- The floor of a sensor head that bridges two posts, about 1.95 m up on a driverless truck. The navigation laser stands on it, so it must not sag or shake.
- Datum: x rearward, y from the middle.
- Each post's cap, x = 300 to 430 and |y| = 318 to 375, takes M8 screws at x = 334 and 412, |y| = 345, and passes a cable grommet of 30 at x = 372.
- A plastic cover stands over it, from x = 320 to 557 and y = ±395.
- On top: a computer with M5 screws at x = 352 and 528, y = 215, and a radio with M5 at x = 344 and 440, y = -262.
- Underneath: a scanner at (498, -255), with M5 screws 32 to either side in y, and a lead through its middle.
- It also carries a laser stand and, at the rear, a camera bracket. About 10 kg in all.
- 200 a year; up to 850 wide.

Ten kilograms over a 690 span is little, but a flat sheet would still move. In 3 mm steel it would sag about 5 mm under the laser. With its edges folded down 30, the same sheet sags under 0.1. So the piece is a shallow pan of 3 mm S235, laser-cut and folded on all four sides.

It measures 267 by 800, flush with the cover at the rear and past its rim on the other three sides. The lips point down, so the top stays flat for the cover and the electric units. The lips also hide the screws and nuts below, and the rear one gives the camera bracket an upright face to weld to.

The inside bend radius equals the thickness, and the corners are left open, so the folds don't tear or need welding. Every hole is a plain clearance hole cut with the outline: 9 for the posts, 5.5 for the units, 30 for the grommets and 20 for the scanner's lead.

The part in build123d (millimetres):

```python
"""Head tray."""

import math
from build123d import *

SIDES = (-1, 1)
EDGE_BREAK = 0.3  # on the cut edges of the plates that a hand meets


def polar(origin, length, angle):
    return origin[0] + length * math.cos(math.radians(angle)), origin[1] + length * math.sin(math.radians(angle))


CAP_SCREWS, CAP_WAY = [(334, 345), (412, 345)], (372, 345)
TRAY_FRONT, TRAY_REAR, TRAY_HALF, TRAY_LIP, TRAY_T = 290, 557, 400, 30, 3
SCANNER_AT = (498, -255)
SCANNER_HOLES = 64
EAR = 7
HEAD_UNITS = {"computer": ((190, 150, 56), (440, 215)), "radio": ((110, 60, 34), (392, -262))}


def outline(*corners):
    """A flat outline through corners (x, y) or (x, y, radius)."""
    with BuildSketch() as flat:
        Polygon(*[c[:2] for c in corners], align=None)
        for x, y, *radius in corners:
            if radius and radius[0] > 0:
                fillet(flat.vertices().sort_by_distance((x, y, 0))[0], radius[0])
    return flat.sketch


def mirrored(half):
    """The corners of an outline that is symmetric about its first axis, from those on one side."""
    return [*half, *[(x, -y, *r) for x, y, *r in reversed(half) if y]]


def turn_at(a, b, c):
    """+1 where the way a, b, c turns left, -1 where it turns right."""
    return math.copysign(1, (b[0] - a[0]) * (c[1] - b[1]) - (b[1] - a[1]) * (c[0] - b[0]))


def beside(line, by):
    """An open line of corners moved to its left; the corners' radii stay concentric."""
    ways = [(Vector(b[:2]) - Vector(a[:2])).normalized() for a, b in zip(line, line[1:])]
    lefts = [Vector(-w.Y, w.X) for w in (ways[0], *ways, ways[-1])]
    moved = []
    for k, (corner, m, n) in enumerate(zip(line, lefts, lefts[1:])):
        p = Vector(corner[:2]) + (m + n) * (by / (1 + m.dot(n)))
        moved.append((p.X, p.Y, *[r - by * turn_at(line[k - 1], corner, line[k + 1]) for r in corner[2:]]))
    return moved


def folded(line, t):
    """The section of a bent sheet: the line is one of its faces, and the metal lies to its left."""
    return outline(*line, *reversed(beside(line, t)))


def holes(d, *places):
    """Circles of that diameter, for a sketch to lose."""
    with BuildSketch() as flat:
        with Locations(*places):
            Circle(d / 2)
    return flat.sketch


def ring_of(middle, d, count, first=0):
    return [polar(middle, d / 2, first + 360 * k / count) for k in range(count)]


def ears(unit):
    """Where an electric unit's two screws go."""
    (long, _, _), (x, y) = unit
    return [(x + s * (long / 2 - EAR), y) for s in SIDES]


def across(y):
    """The side view's plane at that y; it faces -y."""
    return Plane.XZ.offset(-y)


def channel(x0, x1, face, deep, t, bend=1):
    """A folded channel from above: its web's outer face lies at that y, and its lips point to +y. The inside radius is in thicknesses."""
    return folded([(x0, face + deep), (x0, face, (1 + bend) * t), (x1, face, (1 + bend) * t), (x1, face + deep)], t)


def pan(x0, x1, y0, y1, deep, t):
    """A sheet lying on z = 0 with its four edges folded up; the corners are relieved."""
    with BuildPart() as folded_pan:
        extrude(across(y0 + 2 * t) * channel(x0, x1, 0, deep, t), amount=-(y1 - y0 - 4 * t))
        extrude(Plane.YZ.offset(x0 + 2 * t) * channel(y0, y1, 0, deep, t), amount=x1 - x0 - 4 * t)
    return folded_pan.part


def head_tray_blank():
    """Lying on its top face, so that its y runs against the truck's."""
    flip = lambda places: [(x, -y) for x, y in places]
    with BuildPart() as tray:
        add(pan(TRAY_FRONT, TRAY_REAR, -TRAY_HALF, TRAY_HALF, TRAY_LIP, TRAY_T))
        with BuildSketch():
            add(holes(9, *mirrored(CAP_SCREWS)))
            add(holes(30, *mirrored([CAP_WAY])))
            add(holes(5.5, *flip([p for unit in HEAD_UNITS.values() for p in ears(unit)])))
            add(holes(5.5, *flip(ring_of(SCANNER_AT, SCANNER_HOLES, 2, 90))))
            add(holes(20, *flip([SCANNER_AT])))
        extrude(amount=TRAY_T, mode=Mode.SUBTRACT)
    return tray.part


blank = head_tray_blank()
t = TRAY_T
only = GeomType.LINE

normals = {}
for face in blank.faces():
    for edge in face.edges().filter_by(only):
        if not edge.is_closed and abs(edge.length - t) > 0.01:
            normals.setdefault(edge, []).append(face.normal_at(edge @ 0.5))
cut = [edge @ 0.5 for edge, pair in normals.items() if pair[0].get_angle(pair[-1]) > 80]
with BuildPart() as piece:
    add(blank)
    chamfer([edge for edge in piece.edges() if edge @ 0.5 in cut], EDGE_BREAK)

result = piece.part
```
